Four of these bars hold the plates of a syringe rack together, two above and two below, and the lower pair are its feet. Along the rack the plates occupy 0 to 3 mm, 63 to 66 mm and 67.5 to 70.5 mm; the last two clamp syringe flanges 1.5 mm thick between them. The plates reach 20 mm above and below the syringes' axes, and have edge slots 2.8 mm wide with floors 14.5 mm from the axes. A 50 N shove on an outer syringe loads the nearest bars with up to 38 N each, lengthwise. The learner pushes the rack together without glue. Yearly volume is 80,000.

The bar is 3 mm plywood, routed, 96.5 mm long and 16 mm high. It reaches 13 mm past the outer plates, so strong wood closes each slot. Its outer edge stands 5 mm proud of the plates, which keeps them off the table.

Two slots in the inner edge, 5.5 mm deep, meet the plates' slots half-way and leave 10.5 mm of wood. The first is 2.8 mm wide for a single plate and grips it dry.

The second is 7.3 mm wide for the pair, which measures 7.5 mm over the flanges, and so pinches the plates onto them. With plates sanded down to 2.9 mm that pinch falls to nothing, and only the plates' own slots still grip the bar. The ends are rounded to 7.5 mm for the hand.

The model, in CadQuery:

```python
"""Cross piece."""

from math import cos, radians
import cadquery as cq

PLY = 3  # sanded to 0.1
TIGHT_SLOT = 2.8  # for a dry joint, which still grips the thinnest sheet by 0.1
RELIEF = 0.8
FLANGE_T = 1.5
RACK_W = 40
RACK_GAP = 60
BAR_W, BAR_END, BAR_PROUD, BAR_NOTCH = 16, 13, 5, 5.5


def notch(floor, depth, width):
    """A halving slot, from the middle of its floor down, with its inside corners cleared."""
    x, y = floor
    inset = (RELIEF - 0.01) * cos(radians(45))
    corners = [(x + side * (width / 2 - inset), y - inset) for side in (1, -1)]
    reliefs = cq.Workplane("XY").pushPoints(corners).circle(RELIEF).extrude(PLY)
    return cq.Workplane("XY").center(x, y - depth / 2).rect(width, depth).extrude(PLY).union(reliefs)


RACK_Z = RACK_W / 2 + BAR_PROUD
BAR_FLOOR = RACK_Z - BAR_W + BAR_NOTCH  # from the syringes' axes to the floors of the halving joints
FLANGE_PLATES = (PLY + RACK_GAP, 2 * PLY + RACK_GAP + FLANGE_T)

span = FLANGE_PLATES[1] + PLY
bar = (
    cq.Workplane("XY")
    .center(span / 2, RACK_Z - BAR_W / 2)
    .rect(span + 2 * BAR_END, BAR_W)
    .extrude(PLY)
    .edges("|Z")
    .fillet(BAR_W / 2 - 0.5)
    .cut(notch((PLY / 2, BAR_FLOOR), BAR_W, TIGHT_SLOT))
    .cut(notch(((FLANGE_PLATES[0] + span) / 2, BAR_FLOOR), BAR_W, PLY + FLANGE_T + TIGHT_SLOT))
)

result = bar
```
